Behind a hatch in the nose of a driverless vehicle, technicians need a main switch, a key switch, a pendant socket and a network socket. Design what holds them; 200 a year, dry indoor use.

Datum: x from the middle of the hatch opening, z from the vehicle's floor plate, y backwards from the nose panel's inside. The opening runs from x = -80 to 80 and z = 50 to 140. The floor has two M5 threads at x = -54 and 66, y = 100. A scanner's stand fills the space beyond x = -74.

All four units take a 22 mm panel hole. Their heads are 44, 30, 28 and 30 mm across, in the order above. Both switches stand 22 mm proud, and the hatch must close over them. The main switch has a body 50 mm square behind the panel, 50 mm deep. Allow for a 100 N push on any unit.

One folded angle does it: an upright panel and a foot, laser-cut from 3 mm S235. It is 150 mm wide and 140 mm high, fills most of the hatch's view, and stays 5 mm from the scanner's stand.

The panel's face stands 38 mm behind the nose panel, so the switches have at least 16 mm to spare with the hatch shut. I put the main switch at x = 46 and the key at x = -8, both at mid-height. That leaves 17 mm between their heads, and room for the 50 mm body behind. The sockets sit one above the other at x = -50.

A 100 N push on the upper socket, 116 mm up, bends the sheet with 11.6 N m. Over 150 × 3 mm that is about 50 MPa.

The foot runs back 75 mm. Its two screws lie 62 mm behind the panel's face, past the switch body, where a driver reaches them from above.

The model, in build123d:

```python
"""Service bracket, drawn where it stands in the vehicle: the brief's zero lies at x = 134, y = -728, z = 46, and the axes point the same way."""

from functools import cache
from build123d import *

SKIN_R = 3
HATCH_Z = 141
PANEL_HOLE = 22.3
FLOOR_Z, FLOOR_T = 40, 6
FLOOR_TOP = FLOOR_Z + FLOOR_T
SERVICE_X, SERVICE_Y, SERVICE_W, SERVICE_H, SERVICE_FOOT, SERVICE_T = 140, -690, 150, 140, 75, 3
SERVICE_UNITS = {"Pendant socket": (84, 162), "Network socket": (84, 120), "Key switch": (126, HATCH_Z), "Main switch": (180, HATCH_Z)}  # behind the hatch
CLEAR = {3: 3.4, 4: 4.5, 5: 5.5, 6: 6.6, 8: 9, 10: 11}
UP = (0, 0, 1)
FORE = (0, -1, 0)
BOTH = (-1, 1)
FROM_TOP = (Align.CENTER, Align.CENTER, Align.MAX)


def level(points, z):
    return [(x, y, z) for x, y in points]


def front(points, y):
    return [(x, y, z) for x, z in points]


SERVICE_SCREWS = [(SERVICE_X + s * 60, SERVICE_Y + SERVICE_FOOT - 13) for s in BOTH]


def on(point, way, across=None):
    """A place whose z points along way."""
    return Location(Plane(point, x_dir=across or ((0, 1, 0) if abs(way[0]) > 0.99 else (1, 0, 0)), z_dir=way))


def bore(points, way, d, depth):
    """Holes that start at the points, on a face that looks along way."""
    with Locations(*[on(p, way) for p in points]):
        Cylinder(d / 2, depth, align=FROM_TOP, mode=Mode.SUBTRACT)


def outline(corners):
    """A face through the corners (x, y) or (x, y, radius), which run anticlockwise."""
    with BuildSketch() as face:
        Polygon(*[c[:2] for c in corners], align=None)
        for x, y, radius in [c for c in corners if len(c) == 3]:
            fillet(face.vertices().sort_by_distance((x, y, 0))[0], radius)
    return face.sketch


def fold(points, t, r):
    """The section of a folded sheet: one face runs through the points, and the metal lies to their left."""
    points = [Vector(*p) for p in points]
    lefts = [Vector(0, 0, 1).cross(b - a).normalized() for a, b in zip(points, points[1:])]
    near, far = [], []
    for p, a, b in zip(points, lefts[:1] + lefts, lefts + lefts[-1:]):
        q, turn = p + (a + b) * (t / (1 + a.dot(b))), a.cross(b).Z
        radii = [(), ()] if abs(turn) < 1e-9 else [(r + t,), (r,)] if turn > 0 else [(r,), (r + t,)]
        near.append((p.X, p.Y, *radii[0]))
        far.append((q.X, q.Y, *radii[1]))
    return outline(near + far[::-1])


@cache
def make_service_bracket():
    with BuildPart() as bracket:
        section = fold([(SERVICE_Y, FLOOR_TOP + SERVICE_H), (SERVICE_Y, FLOOR_TOP), (SERVICE_Y + SERVICE_FOOT, FLOOR_TOP)], SERVICE_T, SKIN_R)
        extrude(Plane.YZ.offset(SERVICE_X) * section, amount=SERVICE_W / 2, both=True)
        bore(front(SERVICE_UNITS.values(), SERVICE_Y), FORE, PANEL_HOLE, SERVICE_T)
        bore(level(SERVICE_SCREWS, FLOOR_TOP + SERVICE_T), UP, CLEAR[5], SERVICE_T)
    return bracket.part


result = make_service_bracket()
```
